- Closes the rear of a 20 mm air cylinder and takes the piston's stop: about 0.06 J each time, then 185 N of steady pull. Proof pressure is 10.5 bar, or 330 N.
- Measured forward from the body's rear face: the barrel widens to 22 mm over the last 3.45 mm, and a bore circlip, 1 mm thick, lies in a groove from 2.65 to 1.5 mm. Pushed rearward, it bears at 2.5 mm. Its lugs reach to 7.3 mm from the axis.
- The barrel is a true 20 mm H8 only beyond 4.15 mm. An air hole opens into it beyond 5.9 mm. The joint must seal between these two.
- The retracted piston's rear face stands at 7.0 mm. It carries a bumper ring, 14 mm across, which must land at 6.0 mm, and an 8 mm hub that reaches to 2.0 mm.
- Nothing may project from the rear face.
- Fitters remove it to change seals. 4,000 are needed a year.

Everything here is round, so the cover is turned from aluminium 6061-T6 in two chuckings and anodised.

A 21.8 mm flange, 0.8 thick, lies between the barrel's shoulder and the circlip. Air and piston push it back by the ring's 0.15 mm of play. The bumper then lands at 5.85 mm, which only adds as much to the stroke, and the gasket groove still ends on the true bore, at 4.15 mm. No screws are needed, and the cover slides out once the ring is off. Ahead of the flange a 19.94 mm spigot enters the barrel by 3.05 mm. Its gasket groove is 1.4 mm wide and starts 0.8 mm from the inner face, which puts it between the air hole and the barrel's lead-in. The floor at 18.5 mm squeezes a 1 mm cord to 0.75.

The hub reaches deeper than the spigot and flange are long. A 12.5 mm boss therefore passes inside the circlip's lugs and holds a dish 8.6 mm wide and 5.1 deep, with a 0.9 mm floor. The hub keeps 0.6 mm from it, and 0.1 with the bumper squashed into its recess, 15 mm wide and 0.5 deep. The cover is 6.0 mm long, so the boss ends 0.5 mm inside the body with the flange on its shoulder, and 0.35 mm once the cover is pushed back onto the ring. At 6.3 mm only 0.05 mm would be left there, and a usual ±0.1 mm on the length could make the boss project, which the body's rear face doesn't allow. The dish's floor is thinner for it, but bends at only about 18 MPa under proof pressure.

The part in build123d (millimetres):

```python
"""Rear cover. Along z from the inner face"""

from build123d import *

BORE = 20
STROKE = 30
EDGE = 0.2  # broken edges
LEAD = 0.3  # lead-in of seats and shaft ends
BODY_LENGTH = 57.5
FRONT_WALL = 15
CIRCLIP_GROOVE_WIDTH = 1.15  # 1.1 H13
CIRCLIP_RIM = 1.5
PISTON_WIDTH = 5
BUMPER_THICKNESS = 1
BUMPER_RECESS_D = 15  # in piston and cover, with room to bulge
BUMPER_PROUD = 0.5  # above the recess that it lies in
COVER_PLAY = 0.06
COVER_FLANGE = 0.8
COVER_FLANGE_D = 21.8
COVER_LAND = 0.8  # ahead of the gasket
COVER_GROOVE_D = 18.5
COVER_GROOVE_WIDTH = 1.4
COVER_DISH_D = 8.6  # room for the piston's hub
COVER_DISH_DEPTH = 5.1
COVER_BOSS_D = 12.5
COVER_BOSS_CHAMFER = 0.8
COVER_LENGTH = 6  # the boss stays inside the body, even pushed back onto the circlip
BUMPER_RECESS = BUMPER_THICKNESS - BUMPER_PROUD
CIRCLIP_X = BODY_LENGTH - CIRCLIP_RIM - CIRCLIP_GROOVE_WIDTH
SHOULDER_X = CIRCLIP_X - COVER_FLANGE
PISTON_HOME_X = FRONT_WALL + BUMPER_PROUD + STROKE
COVER_X = PISTON_HOME_X + PISTON_WIDTH + BUMPER_PROUD
COVER_SPIGOT = SHOULDER_X - COVER_X
ON_FLOOR = (Align.CENTER, Align.CENTER, Align.MIN)

r = (BORE - COVER_PLAY) / 2
with BuildPart() as cover:
    Cylinder(r, COVER_SPIGOT, align=ON_FLOOR)
    chamfer(cover.edges().sort_by(Axis.Z)[0], LEAD)
    with Locations((0, 0, COVER_SPIGOT)):
        Cylinder(COVER_FLANGE_D / 2, COVER_FLANGE, align=ON_FLOOR)
    Cylinder(COVER_BOSS_D / 2, COVER_LENGTH, align=ON_FLOOR)
    chamfer(cover.edges().sort_by(Axis.Z)[-1], COVER_BOSS_CHAMFER)

    # Gasket groove
    with BuildSketch(Plane.XZ):
        with Locations((COVER_GROOVE_D / 2, COVER_LAND)):
            Rectangle(r, COVER_GROOVE_WIDTH, align=Align.MIN)
    revolve(axis=Axis.Z, mode=Mode.SUBTRACT)

    # Rear bumper's recess, and the dish for the piston's hub
    Cylinder(BUMPER_RECESS_D / 2, BUMPER_RECESS, align=ON_FLOOR, mode=Mode.SUBTRACT)
    Cylinder(COVER_DISH_D / 2, COVER_DISH_DEPTH, align=ON_FLOOR, mode=Mode.SUBTRACT)
    chamfer(cover.edges(Select.LAST).filter_by(GeomType.CIRCLE).sort_by(Axis.Z)[0], EDGE)

result = cover.part
```
